This cap closes the rear of the air cylinder that releases a milling spindle's tool. It takes in two separate air supplies and stops the returning piston. Distances run rearward from the face on which the piston rests.

- Cylinder: 80 mm bore with a 0.8 mm chamfer at its mouth; its end face, 102 mm across, lies at 11.5 mm.
- Piston: 79.7 mm across, flat at the rim, with a 29 mm well in the middle. Springs hold it back with 250 N.
- Release air: 5 to 6 bar through a G1/8 port. It must move the piston from rest.
- Cleaning air: up to 6 bar through an M5 port on the axis, into a hollow rod tail 7.9 mm across. The tail carries an O-ring and ends at 13.5 mm at rest, 6 mm when advanced.
- Nine M5 socket screws on a 44.5 mm radius clamp the cylinder through the cap. Counted from the top, six sit every 60° from 30° and end in the cylinder's base. Three longer ones sit every 120° from 60° and reach the spindle's housing; they alone hold the cylinder on it against the pistons' 5.5 kN. No head may stand proud.
- Room: 115 mm in diameter and 60 mm long, fittings included.
- Yearly need: 300.

Two air supplies meet here and must stay apart, and one has to start a piston that lies flat against the cap. I turn the cap from 6061, drill it and anodise it.

- **Recess:** 68 mm across and 1 mm deep in the stop face. It spreads the release air over the piston and into its well. Without it, 5 bar would first act on the port's area alone: 0.5 × π/4 × 9.7² = 37 N against 250 N of springs.
- **Spigot:** 79.9 mm across and 11.5 mm long, with a groove for a 2 mm O-ring.
- **Tail bore:** 8 mm across, to 14.5 mm deep, so the tail's seal stays inside over the whole stroke. The M5 thread continues from its end.
- **Screw seats:** 9 mm counterbores, 6 mm deep, sink the 5 mm heads. The 4 mm left beneath carries up to 5,500 / 3 = 1,833 N of air load at each of the three longer screws, a shear of 1,833 / (π × 8.5 × 4) = 17 MPa, which 6061 bears easily.
- **Diameter:** 102 mm, which leaves 2 mm of wall outside the counterbores.

The part in FreeCAD (millimetres):

```python
"""End cap."""

import math

import FreeCAD as App
import Part
from FreeCAD import Vector

EDGE = 0.4  # chamfer on turned edges
SLIP = 0.05  # play of spigots and guides
UP = Vector(0, 0, 1)
DOWN = Vector(0, 0, -1)


def steps(*rows, bore=False):
    """Contour from rows of (diameter, end[, front chamfer, rear chamfer]), with its proud corners chamfered."""
    way, start, points = -1 if bore else 1, 0, []
    beside = [-1000 * way, *(row[0] for row in rows), -1000 * way]
    for k, (d, end, *chamfers) in enumerate(rows):
        front, rear = (max(0, min(c, way * (d - other) / 2)) for c, other in zip(chamfers or (EDGE, EDGE), beside[k::2]))
        points += [(d - 2 * way * front, start), (d, start + front), (d, end - rear), (d - 2 * way * rear, end)]
        start = end
    return list(dict.fromkeys((round(d, 3), round(z, 3)) for d, z in points))


def bores(*rows):
    return steps(*rows, bore=True)


def around(count, start=0):
    return [start + k * 360 / count for k in range(count)]


CYLINDER_Z = 317
CAP_Z = 400
LENGTH = 410
CAP_D = 102
G18_D = 9.73
M5_D = 5
TIE_SCREW_HOLE, TIE_SCREW_COUNTERBORE = 5.5, 9
BOLT_R = 44.5
TIE_ANGLES = around(6, 30)
UNIT_ANGLES = around(3, 60)
RELEASE_R = 25
TIE_SCREW_Z = 404
DRAW_STROKE = 6.5
CLEARANCE = 1
BORE_D = 80
PISTON_T = 16
BOSS_L = 1.5
PARTITION_T = 16.5
ROD_TAIL_D = 8
BASE_SPIGOT = 6
STROKE = DRAW_STROKE + CLEARANCE
SPIGOT_D = BORE_D - 2 * SLIP  # with room for the bore's hard coat
PISTON_Z = CYLINDER_Z + BASE_SPIGOT + STROKE
HUB_Z, HUB_L = PISTON_Z + PISTON_T, BOSS_L + PARTITION_T + STROKE + 0.5
STOP_Z = HUB_Z + HUB_L + PISTON_T
CAP_L = LENGTH - STOP_Z
CAP_SEAL_Z = 396
TAIL_BORE_L = 14.5
CAP_OUTSIDE = steps((SPIGOT_D, CAP_Z - STOP_Z), (CAP_D, CAP_L, EDGE, 0.8))
CAP_INSIDE = bores((68, 1), (ROD_TAIL_D, TAIL_BORE_L), (M5_D, CAP_L, 0, 0))
CAP_GROOVES = [(BORE_D - 3.2, CAP_SEAL_Z - STOP_Z, 2.7)]


def polar(z, angle=0, r=0):
    a = math.radians(angle)
    return Vector(r * math.cos(a), r * math.sin(a), z)


def turned(outside, inside, grooves=()):
    points = [Vector(d / 2, 0, z) for d, z in outside + inside[::-1]]
    section = Part.Face(Part.makePolygon(points + points[:1]))
    part = section.revolve(Vector(0, 0, 0), Vector(0, 0, 1), 360)
    for d, z, width in grooves:
        base = Vector(0, 0, z - width / 2)
        part = part.cut(Part.makeCylinder(d, width, base).cut(Part.makeCylinder(d / 2, width, base)))
    return part


def drill(d, depth, position, direction=DOWN):
    return Part.makeCylinder(d / 2, depth, position, direction)


cap = turned(CAP_OUTSIDE, CAP_INSIDE, CAP_GROOVES)
for angle in TIE_ANGLES + UNIT_ANGLES:
    seat = polar(TIE_SCREW_Z - STOP_Z, angle, BOLT_R)
    cap = cap.cut(drill(TIE_SCREW_HOLE, CAP_L, seat))
    cap = cap.cut(drill(TIE_SCREW_COUNTERBORE, CAP_L, seat, UP))
cap = cap.cut(drill(G18_D, CAP_L, polar(CAP_L, 0, RELEASE_R)))  # G1/8 port for the release air

result = cap
Part.show(result)
```
